Two folding blades must be carried on top of a drone's motor; this is the piece under them. Heights count from the motor's top face, and positions from its axis.

The motor offers a 15.95 mm pilot, 4.5 mm high, and four M4 cap screws at ±11, ±11 mm. The blades pivot 44 mm out on opposite sides. A blade root is 32 mm wide, round at its end and 7.8 mm thick, with a 0.5 mm nylon washer under it and another on top. It turns on a 14 mm sleeve with a 10 mm spigot, 2.3 mm long, at each end, and an M6 bolt comes down through it. A strap holds the sleeves' tops, 8.9 mm above their lower seats. Blades swing 110 degrees each way and must stop there. An O-ring, 22 x 2 mm, under each root gives friction.

At 3,900 rpm each blade pulls 4.3 kN, half of it on this piece; torque peaks at 20 N m. Wet, outdoors. We need 1,200 yearly.

Balance depends on where the pilot bore and the two pivot seats lie, so all three are milled from above in one set-up. The hub is 7075, 32 mm wide with round ends, like the blade roots.

The middle is 5 mm thick and the pads under the blades are 12 mm high. The M4 heads thus end at 9 mm, below the blades. At the pilot bore 80 mm² is left, so a blade's 2.15 kN share gives 27 MPa in tension. The pads' height adds bending, which the four screws share with the motor; that is why I choose the stronger alloy.

Each pad has a 10 mm seat, 2.5 mm deep, for the spigot, an M6 thread through it, and an O-ring groove 1.6 mm deep. The 2 mm cord stands proud and presses the blade up against the strap. At each pad's inner edge an 8 mm block has flanks set to meet the blade root at 110 degrees, and it stays 0.9 mm under the strap.

The model, in OpenSCAD:

```openscad
// Propeller hub.

$fn = 96;
eps = 0.01;

CLEAR_4 = 4.5;
BOX_W = 80;
PILOT_D = 16;
HUB_SCREWS = [for (x = [-11, 11], y = [-11, 11]) [x, y]];
BLADE_PIVOT = 44;
BLADE_FOLD = 110;
HUB_W = 32;
HUB_T = 5;
HUB_PAD = 12;
HUB_WINDOW = 34;
STOP_H = 8;
STOP_FLANK = [10, 22];  // a folded blade's root lies against the stop, from and to so far along it
ROOT_D = 32;
SPIGOT = [10, 2.3];
SPIGOT_SEAT = 2.5;
// an O-ring in the pad lifts the blade against the strap, so that it stays folded: bore and cord, width and depth
BRAKE_RING = [22, 2];
BRAKE_GROOVE = [2.5, 1.6];

// The point r out along angle, and aside to the left of that line.
function polar(r, angle, aside = 0) =
    [r * cos(angle) - aside * sin(angle), r * sin(angle) + aside * cos(angle)];

// A hole down from the origin.
module bore(d, depth) {
    translate([0, 0, -depth])
        cylinder(d = d, h = depth + eps);
}

// The block at the inner edge of the pad on +x.
module blade_stop() {
    flank = [for (along = STOP_FLANK) [BLADE_PIVOT, 0] + polar(along, BLADE_FOLD, ROOT_D / 2)];
    half = concat(flank, [[HUB_WINDOW / 2, flank[1][1]]]);
    polygon(concat(half, [for (i = [2:-1:0]) [half[i][0], -half[i][1]]]));
}

module brake_groove() {
    mean_d = BRAKE_RING[0] + BRAKE_RING[1];
    translate([0, 0, -BRAKE_GROOVE[1]])
        linear_extrude(BRAKE_GROOVE[1] + eps)
            difference() {
                circle(d = mean_d + BRAKE_GROOVE[0]);
                circle(d = mean_d - BRAKE_GROOVE[0]);
            }
}

module hub() {
    difference() {
        linear_extrude(HUB_PAD)
            hull()
                for (x = [-BLADE_PIVOT, BLADE_PIVOT])
                    translate([x, 0])
                        circle(d = HUB_W);

        translate([-HUB_WINDOW / 2, -BOX_W / 2, HUB_T])
            cube([HUB_WINDOW, BOX_W, HUB_PAD]);

        for (x = [-BLADE_PIVOT, BLADE_PIVOT])
            translate([x, 0, HUB_PAD]) {
                bore(6, HUB_PAD + eps);
                bore(SPIGOT[0], SPIGOT_SEAT);
                brake_groove();
            }

        for (p = HUB_SCREWS)
            translate([p[0], p[1], HUB_T])
                bore(CLEAR_4, HUB_T + eps);

        translate([0, 0, HUB_T])
            bore(PILOT_D, HUB_T + eps);
    }

    for (a = [0, 180])
        rotate([0, 0, a])
            translate([0, 0, HUB_PAD - eps])
                linear_extrude(STOP_H + eps)
                    blade_stop();
}

hub();
```
